This is the right-hand outer surface of an unmanned aircraft's swept fin. Full rudder at 51 m/s loads it with 1,110 Pa, and it stands in the sun. The fin has a symmetrical section, 10 % thick, on a chord of 410 mm at the foot and 268 mm at the head, 503 mm higher. From the foot's leading edge, the leading edge runs 260 mm aft by the head. The rear edge, where a spar supports it and the rudder begins, goes from 305 to 454 mm. Root and tip pieces reach 10 mm inside it, and a mirrored skin meets it on the centre plane. Inside, upright stiffeners leave flat bays up to 42 mm wide. One per aircraft, 12 a year; the shop cannot laminate.

With laminating ruled out, I form the skin from ASA sheet, which weathers well and takes paint. The tool is hollow, so the outside takes the tool's true surface and any variation in wall falls inside, where adhesive fills it. The shape is about 21 mm deep and 305 mm wide at most, an easy draw.

The stiffeners allow a thin wall. Taken as a clamped strip 42 mm wide, a 1.28 mm wall sees 0.00111 × 42² / (2 × 1.28²) = 0.6 MPa under full rudder. The skin weighs about 0.17 kg.

It stops 0.085 mm short of the centre plane, half the glue line to its mirror image. A router trims the rear edge along the rudder's sweep, and the inner corner there is broken by 0.3 mm.

The part in build123d (millimetres):

```python
"""Right fin skin. It lies on its side: x runs aft, y up the fin and z to the left, with the foot's leading edge at (2390, 575, 0)."""

import functools
import math
from build123d import *

SHELL_BOND = 0.17
RIM = 6  # what a room or a mould reaches past a parting
TRIM_R = 10.5  # inside corners that the router leaves in the shells
EDGE_LAND = 1  # half the thickness of a trailing edge
HINGE_GAP = 3
TAIL_SKIN, TAIL_THICK = 1.28, 0.10  # the wall as it leaves the tool
FIN = [(575, 2390, 2800), (1078, 2650, 2918)]  # height (y here), then x of the leading edge and the trailing edge
RUDDER_HINGE_AT = (2691, 0, 552)
RUDDER_SWEEP = 16.5
RUDDER_SERVO_AT, RUDDER_SERVO_Y = (2598, 644), 13
SERVO_MID = 10
FIN_AT = Rot(90, 0, 0)
RUDDER_AT = Pos(RUDDER_HINGE_AT) * Rot(0, RUDDER_SWEEP, 0) * FIN_AT
CUT = Mode.SUBTRACT
piece = functools.cache


def sin(degrees):
    return math.sin(math.radians(degrees))


def cos(degrees):
    return math.cos(math.radians(degrees))


def spot(at, *point):
    return (at * Pos(*point)).position


def facing(point, way, x=None):
    return (Plane(point, z_dir=way) if x is None else Plane(point, x_dir=x, z_dir=way)).location


def straight(rows, at):
    """The row at this value of its first column, on straight lines between the rows and past their ends."""
    a, b = next((pair for pair in zip(rows, rows[1:]) if at <= pair[1][0]), rows[-2:])
    return tuple(u + (v - u) * (at - a[0]) / (b[0] - a[0]) for u, v in zip(a, b))


def steps(first, last, count):
    return [first + (last - first) * k / (count - 1) for k in range(count)]


def ordinate(u, chord, thick, camber, face):
    """The height of the upper (1) or lower (-1) face at u of the chord."""
    if camber and face < 0 and u > 0.5:
        return -EDGE_LAND + (ordinate(0.5, chord, thick, camber, face) + EDGE_LAND) * 2 * (1 - u)
    half = 5 * thick * (0.2969 * math.sqrt(u) - 0.126 * u - 0.3516 * u ** 2 + 0.2843 * u ** 3 - 0.1036 * u ** 4)
    mean = camber * ((0.8 * u - u * u) / 0.16 if u < 0.4 else (0.2 + 0.8 * u - u * u) / 0.36)
    return chord * (mean + face * half) + face * EDGE_LAND * (1 - max(1 - 2 * u, 0) ** 2)


def foil_point(station, u, face, wall):
    y, nose, tail, thick, camber = station
    chord = tail - nose
    z, before, after = (ordinate(v, chord, thick, camber, face) for v in (u, max(u - 1e-6, 0), u + 1e-6))
    way = Vector(-1, 0, 0) if u == 0 else Vector(before - after, 0, 2e-6 * chord).normalized() * face
    return Vector(nose + u * chord, y, z) - way * wall


def foil_edges(station, face, wall):
    """One face of an aerofoil from the nose aft; under the skin it ends where it meets the chord."""
    end = 1.0
    while face * foil_point(station, end, face, wall).Z < 0.1:
        end -= 0.001
    flat = station[4] and face < 0
    points = [foil_point(station, (0.5 if flat else end) * q * q, face, wall) for q in steps(0, 1, 13)]
    edges = [Edge.make_spline(points, parameters=list(range(13)))]
    return edges + [Edge.make_line(points[-1], foil_point(station, end, face, wall))] if flat else edges


def foil(station, wall=0.0, face=0, rim=0):
    """An aerofoil's outline: whole, or one face closed along the chord, or by a rim past it."""
    if not face:
        upper, lower = foil_edges(station, 1, wall), foil_edges(station, -1, wall)
        return Wire([*upper, Edge.make_line(upper[-1] @ 1, lower[-1] @ 1), *lower])
    edges = foil_edges(station, face, wall)
    nose, tail = edges[0] @ 0, edges[-1] @ 1
    back = [tail, Vector(tail.X + rim / 10, tail.Y, -face * rim), *([Vector(nose.X - rim / 10, nose.Y, -face * rim)] if rim else []), nose]
    return Wire(edges + [Edge.make_line(a, b) for a, b in zip(back, back[1:])])


def panel(stations, wall=0.0, face=0, rim=0, ruled=True):
    return Solid.make_loft([foil(station, wall, face, rim) for station in stations], ruled)


def fin_station(z):
    return (*straight(FIN, z), TAIL_THICK, 0)


def routed(points, radius=TRIM_R):
    """A side outline with the router's radius in its corners, on XY."""
    with BuildSketch() as outline:
        Polygon(*points, align=None)
        fillet(outline.vertices(), radius)
    return outline.sketch.face()


def servo_window(at):
    """The window in a skin for a servo at this place, on XY as (x, z)."""
    middle, way = spot(at, SERVO_MID, 0, 0), Plane(at).x_dir
    with BuildSketch() as window:
        with Locations((middle.X, middle.Z)):
            RectangleRounded(60, 25, 3.5, rotation=math.degrees(math.atan2(way.Z, way.X)))
    return window.sketch.face()


def glue_line(face):
    """Inside a BuildPart: an upper or lower skin ends short of its parting by half the glue line."""
    split(bisect_by=Plane((0, 0, 0), z_dir=(0, 0, face)).offset(SHELL_BOND / 2))


RUDDER_IN_FIN = FIN_AT.inverse() * RUDDER_AT


def behind_hinge(offset):
    """On the fin's XY: all that lies aft of a line beside the rudder's hinge."""
    return routed([tuple(spot(RUDDER_IN_FIN, x, y, 0))[:2] for x, y in ((offset, 640), (offset, -90), (200, -90), (200, 640))], 3.2)


def rudder_servo_at():
    x, z = RUDDER_SERVO_AT
    return facing((x, -RUDDER_SERVO_Y, z), (0, -1, 0), (sin(RUDDER_SWEEP), 0, cos(RUDDER_SWEEP)))


def fin_cuts(face):
    return [behind_hinge(-HINGE_GAP)] + [servo_window(rudder_servo_at())] * (face > 0)


def fin_skin(face):
    with BuildPart() as part:
        add(panel([fin_station(row[0]) for row in FIN], 0, face))
        glue_line(face)
        add(panel([fin_station(FIN[0][0] - 3), fin_station(FIN[1][0] + 3)], TAIL_SKIN, face, RIM), mode=CUT)
        for outline in fin_cuts(face):
            extrude(outline, 40, both=True, mode=CUT)
        lap = Solid.extrude(Pos(0, 0, -40) * behind_hinge(-HINGE_GAP - 0.4), (0, 0, 80))  # the inner edge is broken
        add(panel([fin_station(FIN[0][0] - 3), fin_station(FIN[1][0] + 3)], TAIL_SKIN - 0.3, face, RIM) & lap, mode=CUT)
    return part.part


@piece
def make_right_fin_skin():
    return fin_skin(-1)


result = make_right_fin_skin()
```
